Please design the panel that closes the front of a benchtop robot's base and carries its operating buttons. Datum: floor, middle of the base; x right, y back, z up.

The hood's sides have their inner faces at x ±248.5. Their front edges rise from z 15 to 85 at y -280, then slope back at 47 degrees to the deck, whose underside is at z 181.5. Each side has 4.5 mm holes at (y, z) = (-269, 50), (-251.5, 99.4) and (-200.3, 154.3). The deck's front edge, at y -198, has a lip down to z 175. The panel goes on after the hood, from the front. The chassis ends at y -278.5; its sides are cut in by 5 mm as far as y -264.5 and widen again by y -256.5.

On the slope, measured up from its lower edge: 16 mm buttons at x -152 (23, 62 and 101 up) and at x -191 and -113 (62 up); 22 mm buttons at x 24, 83 and 203 (62 up). People hit the last one hard. An earth lead arrives at x 100, y -181, under the deck. 300 a year.

The panel has to follow a bent outline, take hard pushes and come off for service. At 300 a year, laser-cut 1.5 mm steel, folded and powder coated, does this without a press tool.

One sheet forms the upright strip, the slope and a 15 mm flange that slips under the deck behind its lip. Side flanges, 18 mm deep, stiffen the edges, which helps most at the stop button, only 45 mm from the right side. They are parted by a mitre at the bend between strip and slope, since one continuous flange couldn't fold there. They are bent first, then the slope.

Each side has three 5.4 mm holes for M4 clinch nuts, in line with the hood's holes. The screws thus go in from outside, and nobody has to hold a nut. Button holes are 16.2 and 22.3 mm. A 4 mm hole in the top flange takes the earth stud. It lies at y -182.5, 7.5 mm from the flange's rear edge. At y -181, where the lead arrives, it would have only 6 mm, but a flush M4 clinch stud needs about 7.2 mm, or the edge bulges and the stud holds poorly. The lead easily bends forward by the 1.5 mm.

The panel is 496 mm wide, 1 mm less than the space between the hood's sides. Two coats of about 0.08 mm meet on each side, so at the full 497 mm it would bind by some 0.3 mm, before any error in folding. The side flanges' outer faces therefore lie at x ±248, with 0.5 mm of room each; the screws then draw the hood's thin sides against them.

The part in build123d (millimetres):

```python
"""Front panel."""

import math
from itertools import product as combinations
from build123d import *

UP = (0, 0, 1)
DOWN = (0, 0, -1)
RIGHT = (1, 0, 0)
BACK = (0, 1, 0)
CUT = Mode.SUBTRACT


def pm(half, middle=0):
    """Two places, one each side of a middle."""
    return middle - half, middle + half


def grid(x, y, z):
    """Every point that the given coordinates make; each is one number or several."""
    return list(combinations(*(v if isinstance(v, tuple) else (v,) for v in (x, y, z))))


def polar(radius, degrees):
    """A place in an upright plane, leaning so many degrees to the right of straight up."""
    return radius * math.sin(math.radians(degrees)), radius * math.cos(math.radians(degrees))


def frame(origin, x, z):
    return Location(Plane(origin, x_dir=x, z_dir=z))


SHEET = 1.5  # all folded pieces; the inside radius is one thickness
RELIEF = 4  # the top flange ends this far inside the side flanges' outer faces
FLANGE = 18
CLINCH_HOLE = {3: 4.2, 4: 5.4}
BASE_HALF, BASE_FRONT = 250, -280
FOOT_H = 15
SIDE_GAP = 0.5  # room on each side for the coats and for errors in folding
INNER = BASE_HALF - SHEET - SIDE_GAP  # the side flanges' outer faces
STRIP_TOP = 85
DECK = 183
SLOPE = 47
UNDER_DECK = DECK - SHEET
PANEL = frame((0, BASE_FRONT, STRIP_TOP), RIGHT, (0, *polar(1, -SLOPE)))  # y runs up the slope
BUTTON_ROW, JOG_X, JOG_PITCH = 62, -152, 39
JOG_KEYS = grid(pm(JOG_PITCH, JOG_X), BUTTON_ROW, 0) + grid(JOG_X, pm(JOG_PITCH, BUTTON_ROW), 0)
TEACH_KEY, START_KEY, RESET_KEY, STOP_KEY = grid((JOG_X, 24, 83, 203), BUTTON_ROW, 0)
FRONT_SIDE_SCREWS = [(BASE_FRONT + 11, 50)] + [tuple((PANEL * Pos(0, s, -11)).position)[1:] for s in (30, 105)]
FRONT_STUD = (100, -182.5, UNDER_DECK - SHEET)  # 7.5 from the flange's rear edge; a flush M4 clinch stud needs about 7.2


def at(points, way, out=0):
    """Places on a face that looks toward way, each lifted off it by out."""
    way = Vector(way)
    return [Location(Plane(Vector(p) + way * out, x_dir=RIGHT if abs(way.X) < 1e-6 else BACK, z_dir=way)) for p in points]


def moved(place, points):
    return [tuple((place * Pos(p)).position) for p in points]


def drill(points, way, d, depth):
    with Locations(*at(points, way, -depth / 2)):
        Cylinder(d / 2, depth, mode=CUT)


def prism(sketch, axis, ends, mode=Mode.ADD):
    """Extrudes a sketch along X, Y or Z; the sketch is drawn in the other two coordinates."""
    plane, way = {"X": (Plane.YZ, RIGHT), "Y": (Plane.XZ, BACK), "Z": (Plane.XY, UP)}[axis]
    extrude(Pos(Vector(way) * ends[0]) * (plane * sketch), amount=ends[1] - ends[0], dir=way, mode=mode)


def outline(*corners):
    """A polygon; a third number rounds that corner."""
    with BuildSketch() as sketch:
        Polygon(*(c[:2] for c in corners), align=None)
        for c in corners:
            if len(c) == 3:
                fillet(sketch.vertices().sort_by_distance(c[:2])[0], c[2])
    return sketch.sketch


def folded(*points):
    """The section of a sheet whose outer face runs through the points and turns right at each."""
    outer = [Vector(p) for p in points]
    rights = [(b - a).normalized().rotate(Axis.Z, -90) for a, b in zip(outer, outer[1:])]
    inner = [p + (a + b) * (SHEET / (1 + a.dot(b))) for p, a, b in zip(outer, rights[:1] + rights, rights + rights[-1:])]
    faces = [[(p.X, p.Y, r)[:3 if 0 < k < len(side) - 1 else 2] for k, p in enumerate(side)]
             for side, r in ((inner, SHEET), (outer[::-1], 2 * SHEET))]
    return outline(*faces[0], *faces[1])


top = BASE_FRONT + (UNDER_DECK - STRIP_TOP) / math.tan(math.radians(SLOPE))
with BuildPart() as part:
    prism(folded((BASE_FRONT, FOOT_H), (BASE_FRONT, STRIP_TOP), (top, UNDER_DECK), (top + 15, UNDER_DECK)), "X", pm(INNER - RELIEF))
    # Side flanges on the strip and on the slope, parted by a mitre
    prism(folded((INNER, BASE_FRONT + FLANGE), (INNER, BASE_FRONT), (-INNER, BASE_FRONT), (-INNER, BASE_FRONT + FLANGE)), "Z", (FOOT_H, STRIP_TOP - 2.5))
    section = Plane.XZ * folded((-INNER, -FLANGE), (-INNER, 0), (INNER, 0), (INNER, -FLANGE))
    extrude(PANEL * Pos(0, 2.5, 0) * section, amount=121, dir=Plane(PANEL).y_dir)
    with Locations(*(Pos(x, BASE_FRONT, STRIP_TOP) * Rot(SLOPE / 2 - 45, 0, 0) for x in pm(INNER))):
        Box(2 * SHEET + 1, 2 * FLANGE, 2, align=(Align.CENTER, Align.MIN, Align.CENTER), mode=CUT)
    normal = tuple(Plane(PANEL).z_dir)
    drill(moved(PANEL, JOG_KEYS + [TEACH_KEY]), normal, 16.2, SHEET)
    drill(moved(PANEL, [START_KEY, RESET_KEY, STOP_KEY]), normal, 22.3, SHEET)
    drill([(INNER, y, z) for y, z in FRONT_SIDE_SCREWS], RIGHT, CLINCH_HOLE[4], 2 * INNER)
    drill([FRONT_STUD], DOWN, 4, SHEET)

result = part.part
```
